We need the corner piece that turns a robot's elbow output through 90° into its forearm. From the crossing of the two axes, the elbow's flange sits 65 mm up the joint axis. It brings a Ø85 pilot bore, sixteen face teeth with 30° flanks out to Ø98, and a vee clamp of Ø121. A Ø3.4 hole in it, 5.5 mm deep and 38 mm off the joint axis on the forearm's side, takes a Ø3 pin from our piece, so that the teeth mesh in one position only. The forearm's collar sits 72 mm along the other axis, with a Ø95 spigot 9 mm long. It has twelve radial M3 threads 4 mm in, one 5° out of step, and a Ø102 cover ring over 8.5 mm. Three leads turn the corner inside. The piece carries up to 400 N m in bending, must keep out splashes, and is touched by people. 4,000 arms a year use one each.

A hollow corner with two machined ends suits a casting. The room inside is Ø112 behind a Ø69 opening, so it needs a sand core. I choose A356 in a gravity die.

The barrel is Ø120 and the side port Ø106, both with 4 mm walls. The thinnest loaded ring is the spigot's socket, 3.5 mm between Ø95 and Ø102. There the bending gives 400,000 / (π × 49.25² × 3.5) = 15 MPa before the screw holes, which leaves ample room for their effect.

The closed end lies 54 mm below the crossing and is rounded with R50, so it has no corner to hit a person with. The two barrels meet in a 4 mm blend. Tooth gaps, pilot, O-ring groove and clamp groove are cut at the elbow's end, and a Ø3 hole is reamed there for the pin. At the forearm's end twelve countersunk holes keep the screw heads under the cover ring. The empty middle leaves the leads a wide bend.

The part in CadQuery (millimetres):

```python
"""Elbow bend."""

import math
import cadquery as cq

ELBOW_STEP = 137
CLEAR = {3: 3.4, 4: 4.5, 5: 5.5, 6: 6.6}
SUNK_HEAD, SUNK = 6.72, 0.15  # a countersunk M3 head, and how far it lies under the face
LEAD_IN = 0.5
EDGE, EDGE_RUN = 0.3, 1.2  # cut edges that a hand meets are broken; beside a cast skin the tool runs on past its scatter
GUIDE = 0.08
FLANK = math.tan(math.radians(30))
TEETH = 16
TOOTH_ROOT = 0.3
HOLLOW_FLOOR = -2.6
HOLLOW_WIDTH = 3.2
SOCKET_LIP = -4.5
LIP_HEIGHT = 3
SOCKET_BACK = -9
PILOT_LENGTH = 3.5
HOLLOW_GAP = 0.4
SEAM_PIN, SEAM_PIN_LENGTH, SEAM_PIN_OUT = 3, 10, 5  # at any other tooth this pin holds the faces 4.5 apart, and the clamp's vee gathers only 3.5
GLAND_Z, GLAND_WIDTH, GLAND_DEPTH = 0.5, 1.85, 1.2  # the pilot's O-ring, squeezed by a fifth
SLIDE_SEAT = 8.5
SPIGOT, SEAM_SCREW_Z = 9, -4

# Medium seam: toothed flanges in a split vee clamp.
MEDIUM_R, MEDIUM_LIP, MEDIUM_PILOT = 60, 49, 42.5
MEDIUM_NECK = MEDIUM_LIP - LIP_HEIGHT
MEDIUM_BORE = MEDIUM_PILOT - 8
MEDIUM_PIN_R = MEDIUM_PILOT - 4.5
MEDIUM_OUTPUT = -72

# Forearm seam: a spigot in a socket, with a ring of radial screws.
FOREARM_R, FOREARM_PILOT, FOREARM_SCREWS = 53, 47.5, 12
FOREARM_STEP = FOREARM_R - 2
FOREARM_BORE = FOREARM_PILOT - 3

BEND_SEAM, BEND_PORT, BEND_DEPTH, BEND_CORNER, BEND_WALL = ELBOW_STEP + MEDIUM_OUTPUT, 72, 54, 50, 4
ROOM_CORNER = 3

BACK_PLANE = cq.Plane((0, 0, 0), (-1, 0, 0), (0, 1, 0))
PORT_PLANE = cq.Plane((0, 0, 0), (0, 0, 1), (0, 1, 0))  # sections about the side port: radius, then x
SEAM_FACE = cq.Plane((0, 0, BEND_SEAM), (1, 0, 0), (0, -1, 0))
PORT_FACE = cq.Plane((BEND_PORT, 0, 0), (0, 0, 1), (0, 1, 0))


def turned(plane, points):
    """A section of radius and height, revolved about the plane's y axis."""
    return cq.Workplane(plane).polyline(points).close().revolve(360, (0, 0, 0), (0, 1, 0))


def edge_break(r, z):
    """What is turned off the edge between a face and the cast skin below it."""
    before, after = z + EDGE, z - EDGE_RUN
    return [(r - 2 * EDGE, before), (r - EDGE + EDGE_RUN, after), (r + 3, after), (r + 3, before)]


# A barrel with a side port, blended where they meet.
barrel = (
    cq.Workplane(BACK_PLANE)
    .moveTo(0, -BEND_DEPTH)
    .lineTo(MEDIUM_R - BEND_CORNER, -BEND_DEPTH)
    .tangentArcPoint((MEDIUM_R, BEND_CORNER - BEND_DEPTH), relative=False)
    .lineTo(MEDIUM_R, BEND_SEAM + 10)
    .lineTo(0, BEND_SEAM + 10)
    .close()
    .revolve(360, (0, 0, 0), (0, 1, 0))
)
port = turned(PORT_PLANE, [(0, 0), (FOREARM_R, 0), (FOREARM_R, BEND_PORT + 10), (0, BEND_PORT + 10)])
bend = barrel.union(port).edges("%BSPLINE").fillet(4)

# The shell ends behind each socket.
shell_top, shell_end = BEND_SEAM + SOCKET_BACK, BEND_PORT - SLIDE_SEAT
bend = bend.intersect(
    cq.Workplane("XY", origin=(shell_end, 0, shell_top)).box(200, 200, 200, centered=(False, True, False))
    .translate((-200, 0, -200))
)

# The cast room behind each socket, and the bore through it.
floor, room_r = BEND_WALL - BEND_DEPTH, MEDIUM_R - BEND_WALL
room_corner = BEND_CORNER - BEND_WALL
end = shell_top - 6
barrel_room = (
    cq.Workplane("XZ")
    .moveTo(0, floor)
    .lineTo(room_r - room_corner, floor)
    .tangentArcPoint((room_r, floor + room_corner), relative=False)
    .lineTo(room_r, end - ROOM_CORNER)
    .tangentArcPoint((room_r - ROOM_CORNER, end), relative=False)
    .lineTo(MEDIUM_BORE, end)
    .lineTo(MEDIUM_BORE, BEND_SEAM + 30)
    .lineTo(0, BEND_SEAM + 30)
    .close()
    .revolve(360, (0, 0, 0), (0, 1, 0))
)
port_room_r, port_end = FOREARM_R - BEND_WALL, shell_end - 6
port_room = (
    cq.Workplane(PORT_PLANE)
    .moveTo(0, 0)
    .lineTo(port_room_r, 0)
    .lineTo(port_room_r, port_end - ROOM_CORNER)
    .tangentArcPoint((port_room_r - ROOM_CORNER, port_end), relative=False)
    .lineTo(FOREARM_BORE, port_end)
    .lineTo(FOREARM_BORE, BEND_PORT + 30)
    .lineTo(0, BEND_PORT + 30)
    .close()
    .revolve(360, (0, 0, 0), (0, 1, 0))
)
bend = bend.cut(barrel_room.union(port_room))

# The clamped socket on top, with the clamp's groove and the O-ring's gland.
guide_r = MEDIUM_PILOT - GUIDE
bend = (
    bend.cut(turned(SEAM_FACE, edge_break(MEDIUM_R, SOCKET_BACK)))
    .union(turned(SEAM_FACE, [
        (MEDIUM_BORE, SOCKET_BACK),
        (MEDIUM_BORE, PILOT_LENGTH),
        (guide_r - LEAD_IN, PILOT_LENGTH),
        (guide_r, PILOT_LENGTH - LEAD_IN),
        (guide_r, 0),
        (MEDIUM_LIP, 0),
        (MEDIUM_LIP, SOCKET_BACK),
    ]))
    .cut(turned(SEAM_FACE, [
        (MEDIUM_LIP + 1, SOCKET_LIP + FLANK),
        (MEDIUM_NECK, SOCKET_LIP - LIP_HEIGHT * FLANK),
        (MEDIUM_NECK, SOCKET_BACK),
        (MEDIUM_LIP + 1, SOCKET_BACK),
    ]))
    .cut(turned(SEAM_FACE, [
        (MEDIUM_PILOT + 0.2, GLAND_Z + GLAND_WIDTH),
        (MEDIUM_PILOT - GLAND_DEPTH, GLAND_Z + GLAND_WIDTH),
        (MEDIUM_PILOT - GLAND_DEPTH, GLAND_Z),
        (MEDIUM_PILOT + 0.2, GLAND_Z),
    ]))
)

# All teeth are alike, so their flanks make one seat; tips and roots stay clear.
low = HOLLOW_WIDTH / 2
high = low + (TOOTH_ROOT - HOLLOW_FLOOR) / FLANK
hollow = (
    cq.Workplane("YZ", origin=(MEDIUM_PILOT + HOLLOW_GAP, 0, BEND_SEAM))
    .polyline([(-low, HOLLOW_FLOOR), (low, HOLLOW_FLOOR), (high, TOOTH_ROOT), (-high, TOOTH_ROOT)])
    .close()
    .extrude(MEDIUM_LIP - MEDIUM_PILOT + 1)
)
for k in range(TEETH):
    bend = bend.cut(hollow.rotate((0, 0, 0), (0, 0, 1), 360 * k / TEETH))

# The seam pin's reamed hole.
pin_r, pin_depth = SEAM_PIN / 2, SEAM_PIN_LENGTH - SEAM_PIN_OUT + 1
pin_hole = turned(SEAM_FACE, [
    (0, 0.5),
    (pin_r, 0.5),
    (pin_r, -pin_depth),
    (0, -pin_depth - 0.6 * pin_r),
]).translate((MEDIUM_PIN_R, 0, PILOT_LENGTH))
bend = bend.cut(pin_hole)

# The screwed socket on the side port, with the spigot's seat.
bend = (
    bend.cut(turned(PORT_FACE, edge_break(FOREARM_R, -SLIDE_SEAT)))
    .union(turned(PORT_FACE, [
        (FOREARM_BORE, -SLIDE_SEAT),
        (FOREARM_BORE, 0),
        (FOREARM_STEP - EDGE, 0),
        (FOREARM_STEP, -EDGE),
        (FOREARM_STEP, -SLIDE_SEAT),
    ]))
    .cut(turned(PORT_FACE, [
        (0, 0.5),
        (FOREARM_PILOT + 1, 0.5),
        (FOREARM_PILOT, -0.5),
        (FOREARM_PILOT, -SPIGOT),
        (0, -SPIGOT),
    ]))
)

# One screw stands out of step, which clocks the seam.
screw_r, sink_r = CLEAR[3] / 2, SUNK_HEAD / 2 + SUNK
screw_depth = FOREARM_STEP - FOREARM_PILOT + 0.5
screw_hole = turned("XZ", [
    (0, -0.5),
    (sink_r + 0.5, -0.5),
    (screw_r, sink_r - screw_r),
    (screw_r, screw_depth),
    (0, screw_depth),
]).translate((BEND_PORT + SEAM_SCREW_Z, 0, -FOREARM_STEP))
for k in range(FOREARM_SCREWS):
    angle = (180 + 360 * k) / FOREARM_SCREWS + 5 * (k == 0)
    bend = bend.cut(screw_hole.rotate((0, 0, 0), (1, 0, 0), angle))

result = bend
```
